- Two pinions on one cross shaft move the curved door of a delivery robot.
- Each meshes with a steel internal gear segment: module 1.5, 20 degrees, pitch radius 1,012.5 mm, 4 mm thick. The shaft's axis is at radius 997.5 mm.
- Measured along the shaft from the robot's middle, the segment lies from 150 to 154 mm.
- Shaft: 10 mm, with a flat that leaves 8.5 mm, from 148 to 170 mm. A bearing's face stands at 170 mm.
- The door floats 0.4 mm radially and a little sideways.
- Torque: 0.8 N m in normal use, 1.2 N m when the clutch slips, at worst all on one pinion. About three turns a stroke, 75 rpm.
- It must run quietly beside hotel rooms, without grease.
- 6,000 a year.

The centre distance leaves a 15 mm pitch radius, so 20 teeth. Acetal runs dry and quietly on steel, and a mould forms the teeth at no cost per tooth.

In normal use the two pinions share 53 N. One tooth then carries 27 N. It is thin and deep, 2.2 mm thick at the root with a lever of 3.4 mm, so its Lewis factor is only 0.17, where a standard tooth has 0.32. The segment presses on 4 mm of it, but the root bends over nearly its whole 8 mm: 27/(8 x 1.5 x 0.17) = 13 MPa. If one pinion took the full 80 N of a slipping clutch it would see 39 MPa, which acetal stands briefly if the root is rounded.

It is, to a radius of 0.5 mm. Sharp corners between the teeth can double the stress to 78 MPa, past acetal's yield of about 65 MPa. The radius, nearly a quarter of the root's thickness, holds the rise to half at most, 59 MPa, and that leaves out the little it adds to the root. It clears the segment's tips even when the door floats 0.4 mm toward the shaft.

The teeth are 8 mm wide, 2 mm more than the segment at each side, so sideways float doesn't reduce the mesh. They are thinned by 0.25 mm for backlash and cut deep, with 0.675 mm beyond the tips, more than the door's radial float.

A D-shaped bore, slightly tight, drives on the shaft's flat. A hub runs on to 0.6 mm from the bearing, so the pinion can't wander out of mesh. Both faces are cored to a 2.8 mm web to keep shrinkage even.

The model, in CadQuery:

```python
"""Pinion. x = 0 is the middle of its teeth, 152 mm from the robot's middle, and -x points outward, to the bearing."""

import math
import cadquery as cq

SHEET_T = 2
SIDES = (1, -1)
PROFILE = 20
UPRIGHT_X = 187
SIDE_WALL_X = UPRIGHT_X - PROFILE / 2 - SHEET_T
DOOR_HALF = 150
MODULE = 1.5
PINION_TEETH = 20
SECTOR_T = 4
PINION_T = 8
SHAFT_D = 10
SHAFT_AF = 8.5
SHAFT_BEARING = (8, 16, 5)
PINION_X = DOOR_HALF + (SECTOR_T - PINION_T) / 2
SHAFT_SHOULDER = SIDE_WALL_X - SHAFT_BEARING[2]


def polar(radius, angle):
    return radius * math.cos(math.radians(angle)), radius * math.sin(math.radians(angle))


def turned(profile):
    """Revolves (radius, place along the axis) points about x."""
    points = [(a, r) for r, a in profile]
    return cq.Workplane("XY").polyline(points).close().revolve(360, (0, 0, 0), (1, 0, 0))


PRESSURE_ANGLE, BACKLASH, DEDENDUM = 20, 0.5, 1.45 * MODULE  # 0.68 of room in the mesh, where the door floats 0.4 on its rollers
TOOTH_ROOT_R = 0.5  # a sharp corner there could yield when the clutch slips


def d_section(d, flat):
    y = flat - d / 2
    x = math.sqrt((d / 2) ** 2 - y**2)
    return cq.Workplane("YZ").moveTo(-x, y).threePointArc((0, -d / 2), (x, y)).close()


pitch_r, angle = MODULE * PINION_TEETH / 2, math.radians(PRESSURE_ANGLE)
base, tip, root = pitch_r * math.cos(angle), pitch_r + MODULE, pitch_r - DEDENDUM
involute = lambda r: math.tan(math.acos(min(1, base / r))) - math.acos(min(1, base / r))
half = lambda r: math.degrees((math.pi * MODULE / 4 - BACKLASH / 4) / pitch_r + involute(pitch_r) - involute(r))
flank = [(root, half(base)), *[(r, half(r)) for r in (base, pitch_r, tip)]]
face, hub_end = PINION_T / 2, PINION_X + PINION_T / 2 - SHAFT_SHOULDER + 0.6

outline = cq.Workplane("YZ")
for k in range(PINION_TEETH):
    middle = (k + 0.5) * 360 / PINION_TEETH
    up, down = ([polar(r, middle + s * a) for r, a in flank] for s in (-1, 1))
    outline = outline.lineTo(*up[0]) if k else outline.moveTo(*up[0])
    outline = (
        outline.lineTo(*up[1])
        .threePointArc(up[2], up[3])
        .lineTo(*down[3])
        .threePointArc(down[2], down[1])
        .lineTo(*down[0])
    )

pinion = (
    outline.close()
    .extrude(face, both=True)
    .edges("|X")
    .filter(lambda e: math.hypot(e.Center().y, e.Center().z) < root + 0.1)
    .fillet(TOOTH_ROOT_R)
    .cut(d_section(SHAFT_D - 0.08, SHAFT_AF - 0.08).extrude(PINION_T, both=True))
)
for s in SIDES:  # cored out to a web
    pinion = pinion.cut(turned([(7.4, s * face), (7.7, s * 1.4), (10.2, s * 1.4), (10.5, s * face)]))
# the hub reaches the bearing, so it stays in mesh
pinion = pinion.union(turned([(5.1, -face), (7.4, -face), (7.2, hub_end), (5.3, hub_end)]))

result = pinion
```
